- A plate on top of a valve's handwheel that leaves room for a service mark around the wheel's nut.
- Datum: the hub's top face, 42 mm across, with a 16 mm square hole in the middle.
- Stud: M14, standing 19 mm above the datum, through the centre.
- Nut: 14 mm high with a 29.9 mm flange, tightened to 20 N m on top of the plate, which gives about 7 kN. The nut needs its full thread, so the plate may take 3 mm at most.
- The mark must stay visible outside the flange, and no edge may stick out to catch a glove.
- Damp, warm air; no working torque passes through it.
- 3,000 a year.

Only a flat ring is needed, so I stamp it from 0.8 mm aluminium 5052-H32 strip and tumble the edges smooth. This alloy stands damp air without paint and is soft enough to mark with hand punches.

At 40 mm across, it shows a band 5 mm wide outside the nut's flange, and its edge stays 1 mm inside the hub's. The 14.5 mm hole drops over the M14 stud.

The plate is squeezed between flange and hub. Its loaded area is the flange less the square hole, about 446 mm², so 7 kN gives 16 MPa, which the sheet carries easily. At 0.8 mm it takes little of the stud's length.

The part in OpenSCAD (millimetres):

```openscad
// Marker disc.

$fn = 96;

marker_d = 40;
marker_hole = 14.5;
marker_thick = 0.8;

eps = 0.01;

difference() {
    cylinder(d = marker_d, h = marker_thick);
    translate([0, 0, -eps])
        cylinder(d = marker_hole, h = marker_thick + 2 * eps);
}
```
